A 5.2 cc glow engine has to be held between the two plastic side frames of a model helicopter. Its crankshaft stands upright and its cylinder points forward. The datum is the rear face of its lugs, at the height of the cylinder's axis. The lugs are 4 mm thick, with M3 holes 19 mm to each side and 7.5 mm above and below; behind them the round crankcase, 29 mm in diameter, is centred on the datum. The frames are 59 mm apart, with M3 holes 5.5 mm behind the datum, at 2.5 mm below and 12.5 mm above it. Ledges in the frames leave 31.2 mm of height, starting 13.1 mm below the datum. The crankcase runs hot and shakes, and a hard landing loads the joint with about 80 N. The yearly need is 10,000.

Screws in plastic would loosen beside a hot, shaking crankcase, so the threads belong in metal. The shape is the same at every height, which suits an extrusion in 6063-T6, sawn to 31 mm to fit between the ledges. Milling it from block would waste nearly half of the metal.

The section is a U, 59 mm wide and 21 mm deep. Its gap of 30 mm clears the crankcase by 0.5 mm a side, and a 5 mm web joins the two legs behind it.

All eight M3 threads are 8 mm deep. An M3 x 10 screw through a 4 mm lug then finds 6 mm of thread. The side holes lie 5 mm higher than the lug holes. At the same height their drilled ends would break into each other. The rear corners are cut off at a slant, where no screw needs the metal.

CAD program (OpenSCAD, mm):

```openscad
// Engine mount. X points forward, Y left, Z up; the origin lies 75 mm below the brief's datum.

$fn = 96;
eps = 0.01;

SIDES = [-1, 1];  // right, left
LOWER_IN = 29.5;
MODULE = 1;
PINION_TEETH = 8;
GEAR_TEETH = 77;
ENGINE_X = -MODULE * (PINION_TEETH + GEAR_TEETH) / 2;
CYLINDER_Z = 75;
LUG_Y = 19;
LUG_DZ = 7.5;
MOUNT_BOLTS = [[-48, 72.5], [-48, 87.5]];
MOUNT_Z = [62, 93];
MOUNT_DEPTH = 21;
MOUNT_GAP = 15;

// A blind hole up along z with the drill's point; its core goes 1.5 deeper than the thread.
module drilled(d, depth, core) {
    bottom = depth + 1.5;
    rotate_extrude()
        polygon([
            [0, -eps], [d / 2, -eps], [d / 2, depth],
            [core / 2, depth], [core / 2, bottom], [0, bottom + 0.3 * core]
        ]);
}

module mount_outline() {
    half = [[0, MOUNT_GAP], [0, LOWER_IN], [-12, LOWER_IN], [-MOUNT_DEPTH, 14]];
    polygon(concat(
        half,
        [for (i = [len(half) - 1 : -1 : 0]) [half[i].x, -half[i].y]],
        [[-9, -MOUNT_GAP], [-16, -8], [-16, 8], [-9, MOUNT_GAP]]
    ));
}

// The eight M3 holes.
module mount_holes() {
    for (side = SIDES) {
        for (dz = [-LUG_DZ, LUG_DZ])
            translate([0, side * LUG_Y, CYLINDER_Z + dz])
                rotate([0, -90, 0])
                    drilled(3, 8, 2.5);
        for (bolt = MOUNT_BOLTS)
            translate([bolt[0] - ENGINE_X, side * LOWER_IN, bolt[1]])
                rotate([side * 90, 0, 0])
                    drilled(3, 8, 2.5);
    }
}

difference() {
    translate([0, 0, MOUNT_Z[0]])
        linear_extrude(MOUNT_Z[1] - MOUNT_Z[0])
            mount_outline();
    mount_holes();
}
```
